Design the fastest compound gear of a servo's train, which turns at 1,750 rpm on a fixed 1.5 mm steel pin, greased. With z = 0 at its underside, a 9-tooth brass pinion (module 0.3, 20°, shift +0.35) at 9.0 mm centres drives it 5.67:1 from z = −0.1 to 1.9, and on the same centres it drives a 30-tooth glass-filled nylon wheel (module 0.5, 25°, shift −0.89) 4.29:1, from z = 1.3 to 3.1. A floor lies at z = −0.1, another gear at z = 3.4, and a bearing post limits the radius to 8.2 mm; a stalled motor puts 0.024 N m through it, and the yearly need is 100,000.

Speed matters more than strength here, so plain acetal is the choice: it slides well on steel and runs against unlike materials in both meshes.

The ratio asks for 51 teeth on the wheel. It is 1.0 mm thick, which keeps it 0.3 mm below the next wheel, and at stall its teeth see only 0.024 N m / 7.65 mm = 3.1 N. The upper pinion has 7 teeth and, with a tenth lost to friction, takes 12.6 N. Its shift of +0.42 thickens the teeth, and stub tips with full-radius roots hold the stress to about 33 MPa by estimate, or 44 with the notch at the root, against a yield of 68.

The gear is 3.3 mm high, so it has 0.1 mm of play at each end. Its bore is moulded to 1.54 mm, 0.04 over the pin. Both rings of teeth and the bore's pin sit in the same mould half, so they share one axis. A ring gate on the underside fills the part evenly; a 2.7 mm countersink then cuts it off below the running face.

The part in CadQuery (millimetres):

```python
"""First gear."""

from math import acos, cos, degrees, pi, radians, sin, tan
import cadquery as cq

STAGES = [(0.3, 9, 51, 0.35, 20, 0.06), (0.5, 7, 30, 0.42, 25, 0.06), (0.6, 7, 24, 0.18, 27.5, 0.04), (0.75, 8, 20, 0.16, 20, 0.04)]
CENTRES = [9.0, 9.0, 9.0, 10.8]  # each wheel's profile shift follows from its centres
ADDENDA = [(1.0, 1.0), (0.85, 0.95), (0.9, 0.85), (1.02, 0.78)]
FLANK_FEET = [(0.75, 0.75), (0.77, 0.43), (0.6, 0.58), (0.44, 0.74)]  # below the flank's foot the root is one full radius
PIN_LEAD_IN = 0.1
FAST_GEAR_BORE = 1.54
GATE_SINK_D = 2.7  # the countersink that cuts a gear's ring gate off, below its thrust face
GEAR1_FACE = 1.0
GEAR1_H = 3.3


def polar(radius, angle):
    return radius * cos(radians(angle)), radius * sin(radians(angle))


def involute(angle):
    return tan(angle) - angle


def wheel_shift(stage):
    """The profile shift with which a stage's wheel meshes with its pinion at their centres."""
    module, small, large, shift, pressure_angle, _ = STAGES[stage]
    alpha = radians(pressure_angle)
    working = acos(module * (small + large) / 2 * cos(alpha) / CENTRES[stage])
    return (involute(working) - involute(alpha)) * (small + large) / (2 * tan(alpha)) - shift


def teeth(z, stage, pinion):
    """Involute outline of a stage's pinion or wheel at height z, with a tooth toward +x."""
    module, small, large, shift, pressure_angle, backlash = STAGES[stage]
    count, shift, mate = (small, shift, 0) if pinion else (large, wheel_shift(stage), 1)
    addendum, foot = ADDENDA[stage][mate], FLANK_FEET[stage][mate]
    alpha, pitch_r = radians(pressure_angle), module * count / 2
    base_r, tip_r, foot_r = pitch_r * cos(alpha), pitch_r + module * (shift + addendum), pitch_r + module * (shift - foot)
    thickness = module * (pi / 2 + 2 * shift * tan(alpha)) - (0 if pinion else backlash)

    def half(radius):
        roll = acos(min(base_r / radius, 1))
        return degrees(thickness / (2 * pitch_r) + involute(alpha) - involute(roll))

    start_r = max(base_r, foot_r)
    radii = [start_r + (tip_r - start_r) * share for share in (0, 0.15, 0.4, 0.7, 1)]
    step, lean = 360 / count, degrees(acos(base_r / start_r))

    # the root arc leaves the flank along its tangent and is deepest midway between two teeth
    half_gap = step / 2 - half(foot_r)
    turn = radians(90 - lean - half_gap)
    root_r = foot_r * (cos(radians(half_gap)) - sin(radians(half_gap)) * tan(turn / 2))

    outline = cq.Workplane("XY", origin=(0, 0, z)).moveTo(*polar(foot_r, -half(foot_r)))
    for k in range(count):
        at = k * step
        rising = [polar(r, at - half(r)) for r in radii]
        falling = [polar(r, at + half(r)) for r in reversed(radii)]
        if start_r > foot_r:
            outline = outline.lineTo(*rising[0])
        outline = (
            outline.spline(rising[1:], includeCurrent=True)
            .lineTo(*falling[0])
            .spline(falling[1:], includeCurrent=True)
        )
        if start_r > foot_r:
            outline = outline.lineTo(*polar(foot_r, at + half(foot_r)))
        outline = outline.threePointArc(polar(root_r, at + step / 2), polar(foot_r, at + step - half(foot_r)))
    return outline.close()


def gate_sink():
    """Cutter for the countersink at the gated end of a gear's bore."""
    return cq.Workplane(obj=cq.Solid.makeCone(GATE_SINK_D / 2, 0, GATE_SINK_D / 2))


def make_gear_1():
    wheel = teeth(0, 0, False).extrude(GEAR1_FACE)
    pinion = teeth(GEAR1_FACE, 1, True).extrude(GEAR1_H - GEAR1_FACE)
    return (
        wheel.union(pinion)
        .faces(">Z")
        .workplane(origin=(0, 0, GEAR1_H))
        .cskHole(FAST_GEAR_BORE, FAST_GEAR_BORE + 2 * PIN_LEAD_IN, 90)
        .cut(gate_sink())
    )


result = make_gear_1()
```
